Needed 200 times a year, this part bridges a wheel's swing arm on a small robot and holds the lower end of its shock. Take the shock's 8 mm pin axis, which runs fore and aft, as datum. Two steel plates, 3 mm thick and 96 mm wide, end 12 mm to either side of it, with their undersides level with the axis. The shock's eye is 14 mm in diameter with a bush 12 mm long; it sits at the middle, leans 6° and rocks by about 1°. The shock presses down with 136 N. The wheel, outboard of this part, bends the joint between the plates by up to 16 N m. The pin must not wander, and must come out for repair.

The plates are steel and the joint is loaded for life, so I weld in a block of S355. Bright flat bar, milled to 24 x 13 mm, fills the gap, and 102 mm covers the plates' width and a 100 mm dowel.

A window of 20 x 12.6 mm lets the eye through, with 0.3 mm at each end of its bush and 3 mm beside the eye for lean and rocking.

Two pockets, milled 11 mm deep from below, take out about 70 g. They leave a 2 mm roof, 3 mm side walls and four whole lands round the pin. The lands alone, 27 mm long in all, carry 16 N m at about 27 MPa.

The bore is drilled while the bar is solid, so the drill doesn't break into pockets, and reamed after welding. It is 8.1 mm wide except in the last land, where 7.98 mm grips the dowel. The pin therefore slides most of the way and presses only at the end.

The model, in build123d:

```python
"""Saddle. A length of bright flat bar, with a window for the damper's eye."""

from build123d import *

PRESS = 0.02
LEAD_IN = 0.5
PIN_D = 8
SADDLE_W, SADDLE_H, SADDLE_L, SADDLE_R = 24, 13, 102, 2
SADDLE_BORE, SADDLE_SEAT, SADDLE_SEAT_L = 8.1, PIN_D - PRESS, 12  # the pin is tight at its far end only
WINDOW_L, WINDOW_W, WINDOW_R = 20, 12.6, 2.5  # for the damper's eye
HOLLOW_W, HOLLOW_L, HOLLOW_Y, HOLLOW_DEEP, HOLLOW_R = 18, 31, 25.5, 11, 4.5


def holes(plane, centres, diameter):
    with BuildSketch(plane) as pattern:
        with Locations(*centres):
            Circle(diameter / 2)
    return pattern.sketch


with BuildPart() as saddle:
    with BuildSketch(Plane.XZ):
        RectangleRounded(SADDLE_W, SADDLE_H, SADDLE_R)
        Circle(SADDLE_SEAT / 2, mode=Mode.SUBTRACT)
    extrude(amount=SADDLE_L / 2, both=True)
    extrude(holes(Plane.XZ.offset(-SADDLE_L / 2), [(0, 0)], SADDLE_BORE), SADDLE_L - SADDLE_SEAT_L, mode=Mode.SUBTRACT)
    chamfer(saddle.faces().sort_by(Axis.Y)[-1].inner_wires()[0].edges(), LEAD_IN)
    with BuildSketch():
        RectangleRounded(WINDOW_L, WINDOW_W, WINDOW_R)
    extrude(amount=SADDLE_H, both=True, mode=Mode.SUBTRACT)
    with BuildSketch(Plane.XY.offset(-SADDLE_H / 2)):
        with GridLocations(0, 2 * HOLLOW_Y, 1, 2):
            RectangleRounded(HOLLOW_W, HOLLOW_L, HOLLOW_R)
    extrude(amount=HOLLOW_DEEP, mode=Mode.SUBTRACT)

result = saddle.part
```
